This part holds one rotor drive of a toy quadcopter in mesh, whatever the thin hull does. Millimetres; u outward from the rotor axis, z up from the motor's axis.
- Motor: 8.5 x 20, lying along u, front face at u -11.6, with a 3.8 mm pinion ahead of it. It needs cooling air.
- Rotor shaft: vertical, in two 2 x 5 x 2.5 ball bearings, from z 0.2 to 11.0 overall. A 5.8 spacer parts the inner rings. Lift, 0.6 N, acts on the lower bearing.
- Crown gear: 20 diameter, teeth up to z -1.3.
- Lower shell: floor z -5.2; 1.2 pins at u -13.2, ±6.5 across; screw post at u 11.5; seats at z 0.
- Upper shell: underside z 3.4 at its screw bosses and 5.1 over the motor; three 1.2 x 4 screws from above on an 8.1 radius, one outward, heads at z 4.7. Openings: 13.3 on the axis, 7.7 at u -12.8.
- 400,000 a year; one mould slide allowed.

Motor and bearings have to sit in the same piece, or every error of the hull goes into the mesh. I mould it in PA6, which is tough and gives a little in press fits. The one slide forms the motor's sleeve; the rest draws vertically.

The sleeve grips the motor by 0.08 mm over 7.5 mm, has a 0.5 mm lead-in behind that, and leaves 12 mm of can in the air. Its wall is only 0.8 mm, because the hull's floor is just 0.15 mm below it. The two gussets beside the pinion run 0.2 mm into the sleeve's front wall. If they stopped 0.3 mm short of it, they wouldn't join the sleeve, and the slit would need a sliver of steel in the mould.

A 7 mm tower holds the bearings in seats that open at opposite ends. The lower one is 0.05 mm tight, and lift pushes that bearing up against a shoulder. The upper seat is 0.03 mm loose and 0.1 mm deeper than the spacer needs, so that bearing floats. A 13 mm collar round the tower fills the shell's opening, and a round pad fills the other.

Three lugs take the upper shell's screws. Ears, two with holes for the pins and one for the post, stand on the lower shell.

CAD program (FreeCAD, mm):

```python
"""Carrier. x is the brief's u. The motor's axis lies at z 45.2 here, so the brief's z is 45.2 less."""

import math
import FreeCAD as App
import Part
from FreeCAD import Vector

WALL, DRAFT, PLAY = 1.0, 1.0, 0.1
POD_SCREW = (1.2, 4)
MODULE = 0.3
PINION_TEETH = 10
MOTOR_D = 8.5
MOTOR_L = 20
MOTOR_Z = 45.2
MOTOR_FACE = -11.6
SLEEVE_WALL, SLEEVE_L, SLEEVE_FRONT = 0.8, 8, 0.9
MOTOR_GRIP = 0.08
BEARING_GRIP = 0.05
BEARING_D = 5
BEARING_W = 2.5
LOW_BEARING_Z, COLLAR_TOP_Z, TOWER_D = 45.4, 56.2, 7
COLLAR_D, COLLAR_BEVEL = 13, (1.6, 1.2)
PAD_U, PAD_D, PAD_TOP_Z = -12.8, 7.4, 51.1
LUG_R, LUG_D, LUG_TOP_Z, LUG_SEAT_Z = 8.1, 3, 48.6, 49.9
EAR_T = 1.2
NECK_EAR_AT = (-13.2, 6.5)
NECK_EAR_D = 2.6
NECK_PIN_D = 1.2
TIP_EAR_U = 11.5
TIP_EAR = (2.5, 3.2)
SEAT_PLAY, END_FLOAT = 0.03, 0.1
ORIGIN, UP = Vector(0, 0, 0), Vector(0, 0, 1)


def rod(d, z0, z1):
    """A plain cylinder between two heights."""
    return Part.makeCylinder(d / 2, abs(z1 - z0), Vector(0, 0, min(z0, z1)))


def peg(d, tip, root, draft=DRAFT):
    """A cylinder of diameter d at its tip, with draft toward its root."""
    radii = (d / 2, d / 2 + abs(root - tip) * math.tan(math.radians(draft)))
    return Part.makeCone(*(radii if tip < root else radii[::-1]), abs(root - tip), Vector(0, 0, min(tip, root)))


def slab(length, width, z0, z1):
    """A plain block between two heights."""
    return Part.makeBox(length, width, abs(z1 - z0), Vector(-length / 2, -width / 2, min(z0, z1)))


def slot(length, d, z0, z1):
    """A block with round ends between two heights, its end centres length apart along x."""
    a, r = length / 2, d / 2
    outline = [
        Part.LineSegment(Vector(-a, -r, z0), Vector(a, -r, z0)),
        Part.Arc(Vector(a, -r, z0), Vector(a + r, 0, z0), Vector(a, r, z0)),
        Part.LineSegment(Vector(a, r, z0), Vector(-a, r, z0)),
        Part.Arc(Vector(-a, r, z0), Vector(-a - r, 0, z0), Vector(-a, -r, z0)),
    ]
    return Part.Face(Part.Wire([c.toShape() for c in outline])).extrude(Vector(0, 0, z1 - z0))


def rib(length, width, tip, root, draft=DRAFT / 2):
    """A block of that size at its tip, with draft toward its root."""
    more = 2 * abs(root - tip) * math.tan(math.radians(draft))
    ends = []
    for m, z in ((0, tip), (more, root)):
        x, y = (length + m) / 2, (width + m) / 2
        ends.append(Part.makePolygon([Vector(-x, -y, z), Vector(x, -y, z), Vector(x, y, z), Vector(-x, y, z), Vector(-x, -y, z)]))
    return Part.makeLoft(ends, True, True)


def pilot(screw):
    return round(0.8 * screw[0] * 20) / 20


def clearance(screw):
    return screw[0] + 0.2


def both_sides(shape, s, t):
    return [shape.translated(Vector(s, t, 0)), shape.translated(Vector(s, -t, 0))]


def at_lugs(shape):
    """Three copies, evenly spaced around the z axis."""
    return [shape.rotated(ORIGIN, UP, a) for a in (0, 120, 240)]


plate_z, sleeve_r, front = LUG_TOP_Z - WALL, MOTOR_D / 2 + SLEEVE_WALL, MOTOR_FACE + SLEEVE_FRONT
seat_r, float_r, shoulder_r, collar_r = (BEARING_D - BEARING_GRIP) / 2, (BEARING_D + SEAT_PLAY) / 2, BEARING_D / 2 - 0.5, COLLAR_D / 2
float_z, lug_u = COLLAR_TOP_Z - BEARING_W - END_FLOAT, LUG_R + POD_SCREW[0] / 2 + 0.3

# plate, open inside the collar
plate = [rod(2 * (collar_r + 0.1), plate_z, LUG_TOP_Z)]
plate += at_lugs(slot(LUG_R, LUG_D, plate_z, LUG_TOP_Z).translated(Vector(LUG_R / 2, 0, 0)))
plate.append(slab(-MOTOR_FACE, PAD_D + 0.6, plate_z, LUG_TOP_Z).translated(Vector(MOTOR_FACE / 2, 0, 0)))
opening = rod(2 * (collar_r - WALL), plate_z - 1, LUG_TOP_Z + 1)
solids = [s.cut(opening) for s in plate]
holes = []

# collar, and in it the tower with a bearing seat at each end
profile = [
    (collar_r - WALL, plate_z), (collar_r + 0.05, plate_z), (collar_r - 0.05, COLLAR_TOP_Z - COLLAR_BEVEL[1]), (collar_r - COLLAR_BEVEL[0], COLLAR_TOP_Z),
    (float_r + 0.25, COLLAR_TOP_Z), (float_r, COLLAR_TOP_Z - 0.3), (float_r, float_z), (shoulder_r - 0.05, float_z),
    (shoulder_r + 0.05, LOW_BEARING_Z + BEARING_W), (seat_r, LOW_BEARING_Z + BEARING_W), (seat_r, LOW_BEARING_Z + 0.3), (seat_r + 0.25, LOW_BEARING_Z),
    (TOWER_D / 2, LOW_BEARING_Z), (TOWER_D / 2 + 0.15, COLLAR_TOP_Z - 1.5), (collar_r - WALL - 0.15, COLLAR_TOP_Z - 1.7),
]
outline = Part.makePolygon([Vector(r, 0, z) for r, z in profile + profile[:1]])
solids.append(Part.Face(outline).revolve(ORIGIN, UP, 360).rotated(ORIGIN, UP, 30))

# lugs and pad
solids += at_lugs(peg(LUG_D - 0.2, LUG_SEAT_Z - POD_SCREW[1] - 0.3, plate_z).translated(Vector(LUG_R, 0, 0)))
holes += at_lugs(rod(pilot(POD_SCREW), LOW_BEARING_Z, LUG_SEAT_Z).translated(Vector(LUG_R, 0, 0)))
solids.append(peg(PAD_D, PAD_TOP_Z, plate_z + 0.5).translated(Vector(PAD_U, 0, 0)))

# ears
ear_top = MOTOR_Z + EAR_T
neck_ear = slot(2 * NECK_EAR_AT[1], NECK_EAR_D, MOTOR_Z, ear_top).rotated(ORIGIN, UP, 90)
solids.append(neck_ear.translated(Vector(NECK_EAR_AT[0], 0, 0)))
holes += both_sides(rod(NECK_PIN_D + PLAY, MOTOR_Z, ear_top), *NECK_EAR_AT)
tip_ear = Part.makeBox(TIP_EAR_U + TIP_EAR[0] / 2 - lug_u, TIP_EAR[1], EAR_T, Vector(lug_u, -TIP_EAR[1] / 2, MOTOR_Z))
solids.append(tip_ear.makeFillet(0.8, [e for e in tip_ear.Edges if e.BoundBox.ZLength > EAR_T / 2]))
holes.append(rod(clearance(POD_SCREW), MOTOR_Z, ear_top).translated(Vector(TIP_EAR_U, 0, 0)))
solids.append(slab(1.3, LUG_D - 0.6, MOTOR_Z, plate_z + 0.4).translated(Vector(lug_u + 0.5, 0, 0)))  # web from the outer lug down to its ear

# motor sleeve
solids.append(Part.makeCylinder(sleeve_r, SLEEVE_L + SLEEVE_FRONT, Vector(front, 0, MOTOR_Z), Vector(-1, 0, 0)))
gusset = rib(-front - collar_r + 1.5, 0.9, MOTOR_Z + 0.2, plate_z)
solids += both_sides(gusset, (front - collar_r + 1.1) / 2, PAD_D / 2 - 0.3)  # gussets beside the pinion, 0.2 into the sleeve's front wall
motor = App.Placement(Vector(MOTOR_FACE, 0, MOTOR_Z), App.Rotation(Vector(0, 1, 0), -90))
for s in (
    rod(MOTOR_D - MOTOR_GRIP, 0, MOTOR_L),
    peg(MOTOR_D - MOTOR_GRIP, SLEEVE_L - 0.5, SLEEVE_L, 25),
    rod(MODULE * (PINION_TEETH + 4), -SLEEVE_FRONT, 0),
):
    holes.append(s.transformed(motor.toMatrix()))

result = solids[0].multiFuse(solids[1:]).removeSplitter()
for hole in holes:
    result = result.cut(hole)
result = result.removeSplitter()
Part.show(result)
```
